One half of a prosthetic thumb's first segment is wanted, to close with a second half round the motor unit that bends the thumb; 60 a year. From the base axle (5 mm) and the mid-plane, the end joint is 47 mm along on a stub with a knurled 4 mm shank, and the unit has an 11.4 mm square cradle rocking on 8 mm trunnions, which end 7.4 mm out, 20 mm along and 4.8 mm to the back, with a 12 mm motor beyond it. Levers at the root reach 4.5 mm out, a 1.2 mm wire rod passes outside at 9.05 mm, fixed cheeks at the root and the tip's side plates at the end joint start at 9.8 mm, a flat lead 4.8 mm wide runs down the pad side under a cover, which lies 6 mm to the pad side from 8 to 41 mm along and takes a 1.6 mm screw in this half, 4.8 mm out and 35 mm along, two fixed horns on the carrier must stop the thumb at both ends of a 60 degree bend, and each trunnion bears 125 N in use and about 530 N in a knock.

The inside follows a rocking motor, a lever root and a lead, which a cutter could hardly reach. So the half is powder-printed in PA12, and only the seats are machined.

Its side is 8.3 mm from the mid-plane, inside the rod. At both joints an 8 mm boss goes out to 9.6 mm, close to the cheeks and the tip's plates, to guide the thumb sideways. The motor's room widens away from the trunnions, as the motor sways about them.

The trunnion finds 1.55 mm of seat beside the cradle, 8 x 1.55 = 12.4 mm². Toward the end joint, where bending pushes it, the motor's room narrows the seat to 1.15 mm at its middle and leaves about 11.1 mm²: 125 / 11.1 = 11 MPa in use and about 48 MPa in a knock, which is about all that the nylon bears and should be tested.

Two steps at the root land on the horns, one at each end of the bend. The back strip is left to the other half, which laps over this one; two screws from the back and one across draw them together. The lead has its own channel on the pad side.

The part in CadQuery (millimetres):

```python
"""Thumb segment."""

import math
import cadquery as cq

MOTOR_D = 12
NOSE_L = 4
SHIM_T = 0.2
REAMED_OFF, KNURL_PRESS = 0.02, 0.08  # a printed hole is drawn as printed and the reamer takes this much more; seats of knurls
CRADLE_W = 11.4
CRADLE_Z = (SHIM_T - NOSE_L, 10.7)
CRADLE_PIVOT = 0.3
CRADLE_PIN_D = 8
CRADLE_PIN_END = 7.4
ARM_R = 8.5
CARRIER_Z = (118, 140.6)
CARRIER_HALF = 9.8
CARRIER_FRONT = -7.6
HORN_Y = -14.2
HORN_TOP = 124.3
RIBBON = (4.8, 0.8)
THUMB_PIVOT, THUMB_L, THUMB_RISE, THUMB_RANGE = (21, 127.7), 47, 39, (-5, 55)  # the first is the base axle's place on the carrier: out from the upright axis that the carrier turns about, and z
THUMB_SHAFT_D = 5
THUMB_ARM = 35
THUMB_CRADLE = (4.8, 20)
LEVER_X = 2.6
LEVER_T = 1.9
GRIP_SEAT = 6
GRIP_SPAN = (8, 41)
GRIP_SCREW = (-4.8, -7.5, 35)
GRIP_PEG = (5.2, 21)
SEGMENT = [(-12, -8.3, 8.3, -10, 16, 5, 2), (3, -8.3, 8.3, -10, 14.8, 5, 2), (22, -8.3, 8.3, -10, 13.2, 5, 1.5), (45, -8.3, 8.3, -10, 10.2, 5, 0), (58, -8.3, 8.3, -10, 10, 5, 0)]
SEGMENT_END_R, SEGMENT_HUB_R, SEGMENT_HALF, SEGMENT_BOSS_D = 9, 7.2, CARRIER_HALF - 0.2, 8
SHANK_D = 4
SEGMENT_SEAM = [(12.1, -2.2), (12.3, 10.4), (8.3, 42.8)]  # y and z; behind it the far half laps over the near one
SEGMENT_SCREWS, SEGMENT_TIE = [(-6, 13.6, 1), (-6, 10, 39.7)], (6.4, -2.2, 14)  # seats on the back
ROOT_ROOM = [(12.7, 10.4), (12.3, -7.4), (4.8, -8.4), (2, -14), (-14, -14), (-14, 1), (-8.3, 1), (-6, 7), (-4, 10.4)]
LEAD_WAY = [(-4, 7), (-4, 25), (0, 25), (0, 57), (-8.6, 57), (-8.6, 49), (-6, 34), (-6, 7)]
X = cq.Vector(1, 0, 0)
Y = cq.Vector(0, 1, 0)


def polar(r, angle, about=(0, 0)):
    return about[0] + r * math.cos(math.radians(angle)), about[1] + r * math.sin(math.radians(angle))


def bearing(a, b):
    return math.degrees(math.atan2(b[1] - a[1], b[0] - a[0]))


def turned(axis, angle):
    return cq.Location((0, 0, 0), axis, angle)


def rod(at, way, d, length):
    return cq.Workplane(obj=cq.Solid.makeCylinder(d / 2, length, cq.Vector(*at), way))


def block(x, y, z):
    size = [abs(b - a) for a, b in (x, y, z)]
    return cq.Workplane("XY").box(*size, centered=False).translate((min(x), min(y), min(z)))


def skin_point(row, turn):
    """On the section (z, x0, x1, y0, y1, n, mid): turn 0 is +x, 90 the back, -90 the front."""
    z, x0, x1, y0, y1, n, mid = row
    c, s = math.cos(math.radians(turn)), math.sin(math.radians(turn))
    return (x0 + x1) / 2 + (x1 - x0) / 2 * math.copysign(abs(c) ** (2 / n), c), mid + ((y1 if s > 0 else y0) - mid) * (abs(s) if abs(s) > 1e-9 else 0) ** (2 / n), z


def along_section(row, start, end, shares):
    """Points at these shares of the way round from one turn to another."""
    fine = [skin_point(row, start + (end - start) * k / 400) for k in range(401)]
    run = [0]
    for a, b in zip(fine, fine[1:]):
        run.append(run[-1] + math.dist(a, b))
    points = []
    for share in shares:
        s = run[-1] * share
        i = min(sum(r <= s for r in run), 400) - 1
        t = (s - run[i]) / (run[i + 1] - run[i])
        points.append(cq.Vector(*(a + (b - a) * t for a, b in zip(fine[i], fine[i + 1]))))
    return points, run[-1]


def section(row):
    edges = []
    for way in (1, -1):
        points, length = along_section(row, 0, 180 * way, [k / 14 for k in range(15)])
        tangents = [Y * (way * length / 14), Y * (-way * length / 14)]
        edges.append(cq.Edge.makeSpline(points, tangents=tangents, parameters=[float(k) for k in range(15)], scale=False))
    return cq.Wire.assembleEdges(edges)


def even(rows, count):
    """Rows at even steps, on curves that pass through the given ones and never overshoot them."""
    steps = [math.hypot(b[0] - a[0], max(abs(v - u) for u, v in zip(a[1:5], b[1:5]))) for a, b in zip(rows, rows[1:])]
    rates = [[(v - u) / h for u, v in zip(a, b)] for a, b, h in zip(rows, rows[1:], steps)]
    slopes = [rates[0], *([2 * p * q / (p + q) if p * q > 0 else 0 for p, q in zip(a, b)] for a, b in zip(rates, rates[1:])), rates[-1]]
    out = []
    for i in range(count):
        s, k = i * sum(steps) / (count - 1), 0
        while k < len(steps) - 1 and s > steps[k]:
            s, k = s - steps[k], k + 1
        t, h = s / steps[k], steps[k]
        out.append([(1 + 2 * t) * (1 - t) ** 2 * a + t * (1 - t) ** 2 * h * p + t * t * (3 - 2 * t) * b + t * t * (t - 1) * h * q for a, b, p, q in zip(rows[k], rows[k + 1], slopes[k], slopes[k + 1])])
    return out


def body(rows, count=22):
    return cq.Workplane(obj=cq.Solid.makeLoft([section(r) for r in even(rows, count)]))


THUMB_BASE = cq.Location((0, -THUMB_PIVOT[0], THUMB_PIVOT[1])) * turned((1, 0, 0), 90 - THUMB_RISE) * turned((0, 0, 1), 180)


def on_segment(at, angle=0):
    """A point (y, z) of the carrier in the segment's y and z, with the thumb bent by that angle."""
    return ((THUMB_BASE * turned((1, 0, 0), angle)).inverse * cq.Location((0, *at))).toTuple()[0][1:]


def thumb_nut_at(angle=0):
    return polar(ARM_R, THUMB_ARM - angle)


LEVER_ROOM = LEVER_X + LEVER_T + 0.15
CRADLE_ROOM, CRADLE_SEAT = CRADLE_W / 2 + 0.15, CRADLE_PIN_END + 0.1


def segment_shell():
    """Both halves of the thumb's first segment, round its actuator. The two steps at its root land on the carrier's horns."""
    end, (opened, shut), (u, z) = (0, THUMB_L), THUMB_RANGE, THUMB_PIVOT
    on_top = -u + math.sqrt(SEGMENT_HUB_R ** 2 - (z - HORN_TOP) ** 2), HORN_TOP
    on_face = HORN_Y, z - math.sqrt(SEGMENT_HUB_R ** 2 - (u + HORN_Y) ** 2)
    leans = [bearing(thumb_nut_at(a), THUMB_CRADLE) - 90 for a in range(opened, shut + 1)]
    axis = cq.Plane(cq.Location((0, *THUMB_CRADLE)) * turned((1, 0, 0), (min(leans) + max(leans)) / 2))
    sway = math.radians(max(leans) - min(leans))

    profile = (
        cq.Workplane("YZ")
        .moveTo(*on_segment((CARRIER_FRONT, HORN_TOP), shut))
        .lineTo(*on_segment(on_top, shut))
        .threePointArc(polar(SEGMENT_HUB_R, 230), on_segment(on_face, opened))
        .lineTo(*on_segment((HORN_Y, CARRIER_Z[0]), opened))
        .lineTo(12.5, -9)
        .threePointArc((15.3, -6.3), (17, -2))
        .lineTo(17, THUMB_L - 4)
        .lineTo(10.8, THUMB_L - 1)
        .lineTo(*polar(SEGMENT_END_R, 25, end))
        .threePointArc(polar(SEGMENT_END_R, 90, end), polar(SEGMENT_END_R, 165, end))
        .lineTo(-12, THUMB_L - 8)
        .close()
        .extrude(10, both=True)
    )
    shell = body(SEGMENT, 10).intersect(profile).cut(block((-10, 10), (-15, -GRIP_SEAT), GRIP_SPAN))
    for along in (0, THUMB_L):
        shell = shell.union(rod((-SEGMENT_HALF, 0, along), X, SEGMENT_BOSS_D, 2 * SEGMENT_HALF))
    for seat in SEGMENT_SCREWS:  # a full seat for each screw's head
        shell = shell.union(rod(seat, -Y, 4.2, 4.5))

    root_room = cq.Workplane("YZ").polyline(ROOT_ROOM).close().extrude(LEVER_ROOM, both=True)
    cradle_room = (
        cq.Workplane(axis)
        .workplane(offset=CRADLE_PIVOT - sum(CRADLE_Z) / 2)
        .box(2 * CRADLE_ROOM, CRADLE_W + 1.3, CRADLE_Z[1] - CRADLE_Z[0] + 1.2)
    )
    # the motor's room widens with its sway
    motor_room = (
        cq.Workplane(axis)
        .workplane(offset=4)
        .slot2D(4 * sway + MOTOR_D + 0.5, MOTOR_D + 0.5, 90)
        .workplane(offset=38 - 4)
        .slot2D(38 * sway + MOTOR_D + 0.5, MOTOR_D + 0.5, 90)
        .loft(combine=False)
    )
    lead_way = cq.Workplane("YZ").polyline(LEAD_WAY).close().extrude(RIBBON[0] / 2 + 0.3, both=True)

    return (
        shell.cut(root_room)
        .cut(cradle_room)
        .cut(motor_room)
        .cut(lead_way)
        .cut(rod((-10, 0, 0), X, THUMB_SHAFT_D, 20))
        .cut(rod((-10, 0, THUMB_L), X, SHANK_D - KNURL_PRESS, 20))
        .cut(rod((-CRADLE_SEAT, *THUMB_CRADLE), X, CRADLE_PIN_D - REAMED_OFF, 2 * CRADLE_SEAT))
        .cut(rod(GRIP_SCREW, Y, 1.25, 8))
        .cut(rod((GRIP_PEG[0], -GRIP_SEAT, GRIP_PEG[1]), Y, 3, 2.5))
    )


def far_half():
    lap = (
        cq.Workplane("YZ")
        .polyline([*SEGMENT_SEAM, (20, SEGMENT_SEAM[-1][1]), (20, SEGMENT_SEAM[0][1])])
        .close()
        .extrude(-15)
    )
    return block((0, 15), (-20, 20), (-20, 60)).union(lap)


segment = segment_shell().cut(far_half())
segment = segment.cut(block((-3.5, 0), (THUMB_CRADLE[0], 20), [z for _, z in SEGMENT_SEAM[1:]]))  # leaves no thin edge under the lap
for seat in SEGMENT_SCREWS:
    segment = segment.cut(rod(seat, -Y, 1.25, 5.1))
segment = segment.cut(rod(SEGMENT_TIE, -X, 1.25, 13.6))

result = segment
```
